Design the underside of a quadcopter's drive pod, which is also the landing leg. Use the rotor axis as datum, with x outward and z = 0 at the pod's lower rim.

The rim follows circles of radius 7.3 at x = -12.2, 13.8 at x = 0 and 3.1 at x = 15.4. The arm joins at x = -19, as a flat-bottomed channel 13 mm wide and 5.5 mm deep, which this part carries on. Pod bosses, 3.6 mm across and cored for 1.7 mm tapping screws, end at z = -6.1 at (-1, ±7.6) and (10.5, 0). At the last of these a guard is clamped on from below.

The motor is 7 mm across, at x = -11.2, and ends at z = -18.5. It is only a push fit above, in a seat that is 9.2 mm across outside at its lower end, z = -6, and must not creep down. Two 0.6 mm leads leave its lower end and return up beside it to the arm. It sheds 3 W at full throttle, in the propeller's downwash.

A soft foot, 2.5 mm thick, has a 2.6 mm stem that grips 1.4 mm of material; the floor is at z = -26. The craft weighs 118 g loaded and may fall 1 m onto one leg. Yearly need: 400,000.

A leg that takes falls should give rather than crack, so this is polypropylene, injection moulded with a 0.8 mm wall. A shallow bowl closes the pod, and a hollow leg goes down round the motor to z = -23.5, where the foot makes up the last 2.5 mm.

The leg is an oval of 14.6 by 11.4 mm at its top, longer across the arm, which leaves room for a lead on each side of the motor. It tapers by 1.3 degrees for release. Two windows of 7 by 10.4 mm, facing along the arm, let the downwash past the motor; they need slides in the mould.

Two ribs end 0.1 mm under the motor, so it can't creep out of its seat. They stand 4.1 mm high at the bottom of a deep core, where plain sides would drag in the mould, so they have half a degree of draft a side, from 0.8 mm thick at the root to 0.73 mm at the top. Rings 1 mm high locate the cover on the two side bosses, and three 1.9 mm holes pass screws. A small boss round the foot's hole gives the 1.4 mm grip.

The model, in CadQuery:

```python
"""Pod cover."""

import math
import cadquery as cq

ROTOR_X, ROTOR_Y = 72, 75.5
ARM_LENGTH = math.hypot(ROTOR_X, ROTOR_Y)
DRAFT = 1
PLAY = 0.1  # between mouldings that nest
CLEAR_D = 1.9
BOSS_D = 3.8
POD_SEAM = -19
ARM_END = ARM_LENGTH + POD_SEAM - PLAY
ARM = [(18, 9.2, 6.4, 9.6), (40, 8.3, 5.6, 8.4), (68, 7, 4.5, 6.8), (95, 6.2, 3.7, 5.6)]
ARM_DEPTH = 5.5
MODULE = 0.4
PINION_TEETH = 9
GEAR_TEETH = 47
MOTOR_X = -MODULE * (PINION_TEETH + GEAR_TEETH) / 2
KITE = [(-12.2, 7.3), (0, 13.8, 32), (15.4, 3.1)]
DECK_UNDER = 1.5
COVER_SCREWS, GUARD_SCREW = [(-1, 7.6), (-1, -7.6)], (10.5, 0)
COVER_Z, COVER_WALL = -6.9, 0.8
COVER_FLOOR = COVER_Z + COVER_WALL
COVER_SIDE = [(0, 0), (-4.6, -0.7), (COVER_Z, -2.1)]
LEG_TOP, LEG_BOTTOM, LEG_L, LEG_W, LEG_TAPER = -3.5, -23.5, 14.6, 11.4, 1.3
LEG_VENT_Z, LEG_VENT_W, LEG_VENT_H = -13.2, 7, 10.4
FOOT_STEM_D = 2.6
FOOT_STEM_H = 1.4
MOTOR_L = 20


def eased(rows, count):
    """Rows at even steps of their first number, on curves that pass through the given rows and never overshoot them."""
    rates = [[(v - u) / (b[0] - a[0]) for u, v in zip(a, b)] for a, b in zip(rows, rows[1:])]
    slopes = [rates[0], *([2 * p * q / (p + q) if p * q > 0 else 0 for p, q in zip(a, b)] for a, b in zip(rates, rates[1:])), rates[-1]]
    out = []
    for i in range(count):
        at = rows[0][0] + (rows[-1][0] - rows[0][0]) * i / (count - 1)
        k = max(k for k in range(len(rows) - 1) if (at - rows[k][0]) / (rows[k + 1][0] - rows[k][0]) >= 0)
        h = rows[k + 1][0] - rows[k][0]
        t = (at - rows[k][0]) / h
        out.append([(1 + 2 * t) * (1 - t) ** 2 * a + t * (1 - t) ** 2 * h * p + t * t * (3 - 2 * t) * b + t * t * (t - 1) * h * q
                    for a, b, p, q in zip(rows[k], rows[k + 1], slopes[k], slopes[k + 1])])
    return out


def skin(frames, wall):
    """A smooth body along y, below the seam. Each frame is the control polygon of a half section, from the seam
    to the middle, with depth as z. With a wall it is the room inside, which runs a little past the seam."""
    sections = []
    for k, frame in enumerate(frames):
        before, after = frames[max(k - 1, 0)], frames[min(k + 1, len(frames) - 1)]
        ring = [frame[0] - cq.Vector(0, 0, 1), *frame, cq.Vector(-frame[-2].x, frame[-2].y, frame[-2].z)]
        half = []
        for i, point in enumerate(frame):
            along = (after[i] - before[i]) * (1 / (after[i].y - before[i].y))
            a, b = (along.cross(edge).normalized() for edge in (point - ring[i], ring[i + 2] - point))
            mitre = (a + b) * (wall / (1 + a.dot(b)))
            half.append(point - mitre + along * mitre.y)
        half[0] = cq.Vector(half[0].x, frame[0].y, -0.4 * wall)
        points = [cq.Vector(p.x, p.y, -p.z) for p in half] + [cq.Vector(-p.x, p.y, -p.z) for p in half[-2::-1]]
        curves = [cq.Edge.makeBezier(points[i:i + 3]) for i in range(0, len(points) - 1, 2)]
        sections.append(cq.Wire.assembleEdges([*curves, cq.Edge.makeLine(points[-1], points[0])]))
    return cq.Solid.makeLoft(sections)


def arm(wall, start, end):
    """The lower half of one arm along x, from start to end: a flat-bottomed channel."""
    frames = []
    for at, w, *_ in eased(ARM, 8):
        channel = [(w, 0), (w - 0.4, ARM_DEPTH - 1.2), (w - 2.4, ARM_DEPTH), (w / 2 - 1, ARM_DEPTH), (0, ARM_DEPTH)]
        frames.append([cq.Vector(x, at, z) for x, z in channel])
    body = cq.Workplane(obj=skin(frames, wall)).rotate((0, 0, 0), (0, 0, 1), -90)
    return body.intersect(cq.Workplane("YZ", origin=(start, 0, 0)).rect(40, 40).extrude(end - start))


def post(points, d, z0, z1, draft=DRAFT):
    """Round bosses or cores from z0, where they are d across, widening to their roots at z1."""
    r = d / 2 + abs(z1 - z0) * math.tan(math.radians(draft))
    cone = cq.Solid.makeCone(d / 2, r, abs(z1 - z0), cq.Vector(0, 0, z0), cq.Vector(0, 0, z1 - z0))
    return cq.Workplane("XY").pushPoints(points).eachpoint(lambda loc: cone.moved(loc))


def belt(grow, z):
    """The outline round the circles of KITE: each flank is straight up to the middle circle, and an arc beyond it."""
    (x0, r0), (x1, r1, bow), (x2, r2) = KITE
    a, b, span = bow - r1, bow - r2, x2 - x1
    along = (a * a - b * b + span * span) / (2 * span)
    t0 = math.acos((r0 - r1) / (x1 - x0))
    t1 = math.acos(-along / a)
    t2 = math.acos((span - along) / b)

    def on(x, r, turn, y=0):
        return x + (r + grow) * math.cos(turn), y + (r + grow) * math.sin(turn)

    top = [
        on(x0, r0, t0),
        on(x1, r1, t0),
        on(x1, r1, (t0 + t1) / 2),
        on(x1, r1, t1),
        on(x1 - a * math.cos(t1), bow, (t1 + t2) / 2, -a * math.sin(t1)),
        on(x2, r2, t2),
    ]
    low = [(x, -y) for x, y in top]
    return (
        cq.Workplane("XY", origin=(0, 0, z))
        .moveTo(*top[0])
        .threePointArc((x0 - r0 - grow, 0), low[0])
        .lineTo(*low[1])
        .threePointArc(low[2], low[3])
        .threePointArc(low[4], low[5])
        .threePointArc((x2 + r2 + grow, 0), top[5])
        .threePointArc(top[4], top[3])
        .threePointArc(top[2], top[1])
        .lineTo(*top[0])
        .close()
        .val()
    )


def tiers(levels):
    """A body through belt outlines, one at each (height, growth)."""
    return cq.Solid.makeLoft([belt(grow, z) for z, grow in levels], True)


def cover_body(wall=0):
    """Bowl, neck and leg of the pod cover; with a wall, the room inside, open at the top and toward the arm."""
    (_, top), (knee_z, knee), (_, bottom) = COVER_SIDE
    bowl = tiers([(wall, top - wall + 0.15 * wall), (knee_z + 0.3 * wall, knee - 0.97 * wall), (COVER_Z + wall, bottom - 0.6 * wall)])
    neck = arm(wall, ARM_END - 3, ARM_END + 6).translate((-ARM_LENGTH, 0, 0))
    return (
        cq.Workplane("XY", origin=(MOTOR_X, 0, LEG_TOP))
        .slot2D(LEG_L - 2 * wall, LEG_W - 2 * wall, 90)
        .extrude(LEG_BOTTOM + wall - LEG_TOP, taper=LEG_TAPER)
        .faces("<Z")
        .edges()
        .fillet(1.4 - wall)
        .union(bowl)
        .union(neck)
        .intersect(cq.Workplane("YZ", origin=(POD_SEAM - 2 * wall, 0, 0)).rect(60, 60).extrude(60))
    )


def leg_vent():
    """Windows in both sides of the leg, by which the downwash cools the motor."""
    return (
        cq.Workplane("XY", origin=(MOTOR_X, 0, LEG_VENT_Z))
        .box(2 * LEG_W, LEG_VENT_W, LEG_VENT_H)
        .edges("|X")
        .fillet(1.5)
    )


def make_pod_cover():
    floor = LEG_BOTTOM + COVER_WALL
    cover = cover_body().cut(cover_body(COVER_WALL)).cut(leg_vent())

    # rings that locate it on the pod's bosses
    cover = cover.union(post(COVER_SCREWS, BOSS_D + 2 * COVER_WALL, COVER_FLOOR + 1, COVER_FLOOR - 0.1))
    cover = cover.cut(post(COVER_SCREWS, BOSS_D - PLAY, COVER_FLOOR, COVER_FLOOR + 1, 5))
    cover = cover.cut(
        cq.Workplane("XY", origin=(0, 0, COVER_Z))
        .pushPoints([*COVER_SCREWS, GUARD_SCREW])
        .circle(CLEAR_D / 2)
        .extrude(COVER_WALL)
    )

    # ribs that stand under the motor, drafted on their sides and free ends
    ribs = (
        cq.Workplane("XY", origin=(MOTOR_X, 0, floor - 0.1))
        .pushPoints([(s * (LEG_W / 4 + 1), 0) for s in (1, -1)])
        .rect(LEG_W / 2 - 2, COVER_WALL)
        .extrude(DECK_UNDER - MOTOR_L - PLAY - floor + 0.1, taper=DRAFT / 2)
    )
    cover = cover.union(ribs.intersect(cover_body(COVER_WALL / 2)))

    cover = cover.union(post([(MOTOR_X, 0)], FOOT_STEM_D + 2 * COVER_WALL, LEG_BOTTOM + FOOT_STEM_H, floor - 0.1))
    return cover.cut(
        cq.Workplane("XY", origin=(MOTOR_X, 0, LEG_BOTTOM)).circle(FOOT_STEM_D / 2).extrude(FOOT_STEM_H)
    )


result = make_pod_cover()
```
